Design the fixed tube that surrounds the turning output of a screwdriving drive and centres the drive in its station. Measured from the front face of the aluminium gear housing, it sits in a 25 mm bore with 12.6 mm of depth free, registers in a 38 mm station bore directly in front of that face, and ends at 63 mm, where a bronze bush with a 20 mm shank 14 mm long and a 25 mm flange is held. A sleeve 19.4 mm across turns inside, and the feeder ahead of the station plate leaves a 28 mm hole. Sideways pushes on the tool load the bush with about 200 N; screw dust and handling reach the outside, and 300 are made a year.

The turning sleeve needs a 20 mm bore and the feeder leaves 28 mm, so the wall has to be thin. I make the tube 22 mm outside, no wider than it needs to be beside the screw's path. With a 1 mm wall, 200 N at the bush gives about 32 MPa at the root. That is low, but a thin aluminium tube would dent in handling, so I use 42CrMo4, turned from bar and nickel-plated against rust.

One bore of 20 mm runs right through. It clears the sleeve by 0.3 mm all round and is reamed at the front for the bush's shank. A 25.06 mm spigot, 11 mm long, presses into the housing. Directly in front of it a collar of 37.97 mm, 5 mm high, centres the drive in the station and also stops the spigot at its full depth. Its front edge is chamfered to find the station's bore.

CAD program (OpenSCAD, mm):

```openscad
// Output nose.

$fn = 96;

PRESS = 0.06;
SLIP = 0.03;  // play of a pilot or a pin
EDGE = 0.5;  // edge break and lead-in
ROOT = 0.4;  // radius in a turned shoulder
NOSE_D = 22;
NOSE_LENGTH = 70;
NOSE_MARK_AT = 27;
NOSE_MARK = [0.5, 0.25];  // width, depth
PILOT_D = 38;  // centres the drive in the station's plate
PILOT_HEIGHT = 5;
NOSE_SEAT_D = 25;
NOSE_SEAT = 11;
NOSE_BORE = 20;
RING_LENGTH = 7;

eps = 0.01;

NOSE_END = NOSE_LENGTH - RING_LENGTH;
NOSE_CONTOUR = [
    [NOSE_BORE, -NOSE_SEAT, EDGE],
    [NOSE_SEAT_D + PRESS, -NOSE_SEAT, EDGE],
    [NOSE_SEAT_D + PRESS, 0, -ROOT],
    [PILOT_D - SLIP, 0, EDGE],
    [PILOT_D - SLIP, PILOT_HEIGHT, 1],
    [NOSE_D, PILOT_HEIGHT, -ROOT],
    [NOSE_D, NOSE_END, 0.2],
    [NOSE_BORE, NOSE_END, 0.3]
];

function point(corner) = [corner[0] / 2, corner[1]];
function unit(v) = v / norm(v);

// A turned outline with square corners. A corner is [diameter, z, cut],
// the cut being a chamfer's size or, negative, a radius.
function contour(corners) = [
    for (i = [0 : len(corners) - 1])
        let (
            n = len(corners),
            here = point(corners[i]),
            back = unit(point(corners[(i + n - 1) % n]) - here),
            ahead = unit(point(corners[(i + 1) % n]) - here),
            cut = corners[i][2],
            leg = abs(cut),
            steps = cut < 0 ? $fn / 4 : 1
        )
        for (k = [0 : steps])
            let (a = 90 * k / steps)
            here + leg * ((1 - sin(a)) * back + (1 - cos(a)) * ahead)
];

module nose() {
    rotate_extrude()
        difference() {
            polygon(contour(NOSE_CONTOUR));
            translate([NOSE_D / 2 - NOSE_MARK[1], NOSE_MARK_AT])
                square([NOSE_MARK[1] + eps, NOSE_MARK[0]]);
        }
}

nose();
```
